A lifting platform on a mobile robot travels 50 mm. Two proximity switches sense its ends by watching a steel guide sleeve, and this part holds them.

Datum: the sleeve's axis, on the deck of the frame.

- Sleeve: 36 mm across. Its lower end is 41 mm above the deck when down and 91 mm when up. Solid stops lie 5 mm beyond each end.
- Switches: M12 × 1, 38 mm of thread, two nuts 18 mm across flats and 6 mm thick. The sensing face stands 2 mm from the sleeve.
- A switch acts with the sleeve's end about 2 mm above its axis. Each must be adjustable by 5 mm up and down.
- The guide rod's foot, 56 mm across, reaches 27 mm above the deck.
- Vibration from driving; otherwise only the pull of two 4 mm cables.
- 300 a year.

Both switches look at the same sleeve from the same side, so one upright can hold them, 50 mm apart. A 3 mm S235 angle, laser-cut, bent and zinc-plated, is enough for two light switches.

The upright's face is 36 mm from the sleeve's axis. That clears the rod's foot by 8 mm and leaves 16 mm of each switch in front, room for its 6 mm nut. The strip is 24 mm wide, so the nuts bear fully, and 107 mm tall.

The switch axes lie 39 and 89 mm above the deck, 2 mm under the sleeve's end positions. Each sits in an upright slot 12.5 mm wide that lets it move 5 mm either way, so a fitter sets the stroke by sliding the switch and tightening two nuts.

The base leg points away from the sleeve and has two 5.5 mm holes in line for M5 screws. Both lie under the switches, the lower of which leaves a key barely 25 mm above the screw heads, so the angle is screwed down before the switches go in.

The part in FreeCAD (millimetres):

```python
"""Limit bracket. Stands by a lift guide, whose axis is its origin, with the deck at z = 38, so that both switches watch the sleeve's lower end. Each is set in its slot
until it acts at its end of the stroke. At the stops the sleeve covers 9 of the lower one's 12, and none of the upper one."""

import math

import FreeCAD as App
import Part
from FreeCAD import Vector

BASE_Z, BASE_T = 28, 10
STROKE = 50
LIFT_PLATE_Z = 175
GUIDE_L = 96
LIMIT_R = 36
LIMIT_EDGE, LIMIT_SET = 2, 5  # a switch acts with the sleeve's end this far above its axis, and can be set so far either way
DECK = BASE_Z + BASE_T
GUIDE_Z = LIFT_PLATE_Z - GUIDE_L
LIMIT_Z = (GUIDE_Z - LIMIT_EDGE, GUIDE_Z + STROKE - LIMIT_EDGE)
CLEARANCE = {3: 3.4, 4: 4.5, 5: 5.5, 6: 6.6, 8: 9}  # ISO 273, medium


def bent(t, width, x0, x1, z0, z1, r=None):
    """A sheet bent to an L, centred on y = 0: x0 and z0 are its outer faces, and r is the inner radius."""
    r = r or t
    y = -width / 2
    cx, cz = x0 + r + t, z0 + r + t

    def on_bend(radius):
        d = radius * math.sqrt(0.5)
        return Vector(cx - d, y, cz - d)

    section = Part.Wire([
        Part.makeLine(Vector(x1, y, z0), Vector(cx, y, z0)),
        Part.Arc(Vector(cx, y, z0), on_bend(r + t), Vector(x0, y, cz)).toShape(),
        Part.makeLine(Vector(x0, y, cz), Vector(x0, y, z1)),
        Part.makeLine(Vector(x0, y, z1), Vector(x0 + t, y, z1)),
        Part.makeLine(Vector(x0 + t, y, z1), Vector(x0 + t, y, cz)),
        Part.Arc(Vector(x0 + t, y, cz), on_bend(r), Vector(cx, y, z0 + t)).toShape(),
        Part.makeLine(Vector(cx, y, z0 + t), Vector(x1, y, z0 + t)),
        Part.makeLine(Vector(x1, y, z0 + t), Vector(x1, y, z0)),
    ])
    return Part.Face(section).extrude(Vector(0, width, 0))


def slot(x, z, separation, width, depth):
    """An upright slot, cut along +x from the plane at x."""
    r, low, high = width / 2, z - separation / 2, z + separation / 2
    outline = Part.Wire([
        Part.makeLine(Vector(x, r, low), Vector(x, r, high)),
        Part.Arc(Vector(x, r, high), Vector(x, 0, high + r), Vector(x, -r, high)).toShape(),
        Part.makeLine(Vector(x, -r, high), Vector(x, -r, low)),
        Part.Arc(Vector(x, -r, low), Vector(x, 0, low - r), Vector(x, r, low)).toShape(),
    ])
    return Part.Face(outline).extrude(Vector(depth, 0, 0))


LIMIT_SCREWS = [Vector(LIMIT_R + x, 0, 0) for x in (15, 28)]

t, way = 3, 12.5
bracket = bent(t, 24, LIMIT_R, LIMIT_R + 36, DECK, LIMIT_Z[1] + LIMIT_SET + 13)
for z in LIMIT_Z:
    bracket = bracket.cut(slot(LIMIT_R, z, 2 * LIMIT_SET, way, t))
for place in LIMIT_SCREWS:
    bracket = bracket.cut(Part.makeCylinder(CLEARANCE[5] / 2, t + 2, place + Vector(0, 0, DECK - 1)))

result = bracket
Part.show(result)
```
